- The part grips groceries by vacuum, in the middle of a soft gripper: fruit of 60 to 75 mm and flat jar lids of 60 mm.
- It must carry 2 kg hanging. Vacuum: 80 kPa below atmosphere.
- Datum: the cup's axis, at the underside of the rigid boss that holds it; z toward the groceries.
- Boss: bore 13.3 mm up to z 10.5, then a dish that opens from 19 to 27.6 mm at z 14.
- Two cross holes in the boss, for 2 mm steel pins, run along x at z 6, y ±3.6.
- Air: a silicone tube, 4 mm outside and 2 mm inside, arrives along y at z 0.5 and is to be bonded in.
- A moving palm passes below; stay above z -5.
- Indoor use, wiped with a damp cloth. Ten a year.

The cup has to follow a curved peel and still hold 20 N, so it is moulded in 40 Shore A silicone. A core forms the whole face, which keeps the mould's seam off the sealing surface.

The lip is 38 mm across. Pressed on, it seals over about 33 mm: 0.08 N/mm² x 855 mm² = 68 N, more than three times the load. The lip is only 0.6 mm thick so that it follows the surface, and it steps up to a thicker bowl that keeps its shape. Twelve cleats, 2.4 mm wide, hold the item off the bowl's floor, so the air hole stays open.

The 13 mm stem fills the bore. Its pin holes are 1.6 mm, so the silicone grips the 2 mm pins. Each pin bears 10 N on 2 x 10.8 mm, about 0.5 MPa.

The tube goes into a 4.2 mm socket, 5 mm deep, in the stem's side. From there a 2.5 mm bore leads up to the face; below it the stem stays closed.

The model, in CadQuery:

```python
"""Suction cup. The brief's datum, the underside of the boss, is at z = 84.5 here."""

import cadquery as cq

FIT = 0.3  # flare of the socket's mouth, and height of the lip's outer edge
LEAD = 0.5  # lead-in chamfers
TUBE_WAY = [(41, 74.5), (33.6, 78.5), (3, 85)]  # y, z: the air tube's way to the cup; the last z is the height of its socket
CUP_D, CUP_Z, LIP_T = 38, 107, 0.6
LIP_ROOT, LIP_STEP = (17.3, 104), 0.5  # the sealing lip is thinner than the bowl by a step inside and outside
CUP_BACK = [(9.5, 95), (13.8, 98.5)]
CUP_FACE = [(12.5, 101), (7, 100), (6.5, 98.5)]
CUP_BLEND, CLEAT_D, CLEAT_H, CLEAT_RINGS = 6, 2.4, 2, [(4, 4, 99.3), (10, 8, 101.3)]  # radius, count, top
STEM_D, STEM_LEAD, STEM_Z = 13, 1.5, 81
PIN, PIN_Y, PIN_Z = (2, 16), 3.6, 90.5  # two pins through boss and stem carry the cup's load
PIN_GRIP = 1.6
AIR_D = 2.5
TUBE_D = 4
TUBE_BORE = 2
SOCKET_D, SOCKET_L = 4.2, 5  # where a tube is bonded in
SIDES = (1, -1)


def tube_socket(bore, depth):
    """The room for a bonded tube, below z = 0: a lead-in, the socket with its bond line, and the air's way beyond."""
    r = SOCKET_D / 2
    return (
        cq.Workplane("XZ")
        .polyline([(0, 0), (r + FIT, 0), (r, -LEAD), (r, -SOCKET_L), (bore / 2, -SOCKET_L), (bore / 2, -depth), (0, -depth)])
        .close()
        .revolve(360, (0, 0, 0), (0, 1, 0))
    )


stem, inlet = STEM_D / 2, TUBE_WAY[-1][1]
root, z = LIP_ROOT
lip = [(root + LIP_STEP, z), (root, z), (CUP_D / 2, CUP_Z - FIT), (CUP_D / 2, CUP_Z), (CUP_D / 2 - LIP_T, CUP_Z), (root - LIP_T - 0.1, z), (root - LIP_T - LIP_STEP, z)]
profile = [(0, STEM_Z), (stem - STEM_LEAD, STEM_Z), (stem, STEM_Z + STEM_LEAD), (stem, CUP_BACK[0][1]), *CUP_BACK,
           *lip, *CUP_FACE, (0, CUP_FACE[-1][1])]
cup = (
    cq.Workplane("XZ")
    .polyline(profile)
    .close()
    .revolve(360, (0, 0, 0), (0, 1, 0))
    .edges(cq.selectors.NearestToPointSelector((0, 0, CUP_FACE[0][1])))
    .fillet(CUP_BLEND)
)
for radius, count, top in CLEAT_RINGS:
    cleats = (
        cq.Workplane("XY", origin=(0, 0, top))
        .polarArray(radius, 0, 360, count)
        .circle(CLEAT_D / 2)
        .extrude(-CLEAT_H)
    )
    cup = cup.union(cleats)

air = cq.Workplane("XY", origin=(0, 0, inlet - TUBE_D / 2)).circle(AIR_D / 2).extrude(CUP_Z - STEM_Z)
socket = tube_socket(TUBE_BORE, stem).rotate((0, 0, 0), (1, 0, 0), -90).translate((0, stem, inlet))
pins = (
    cq.Workplane("YZ", origin=(-PIN[1] / 2, 0, PIN_Z))
    .pushPoints([(s * PIN_Y, 0) for s in SIDES])
    .circle(PIN_GRIP / 2)
    .extrude(PIN[1])
)

result = cup.cut(air).cut(socket).cut(pins)
```
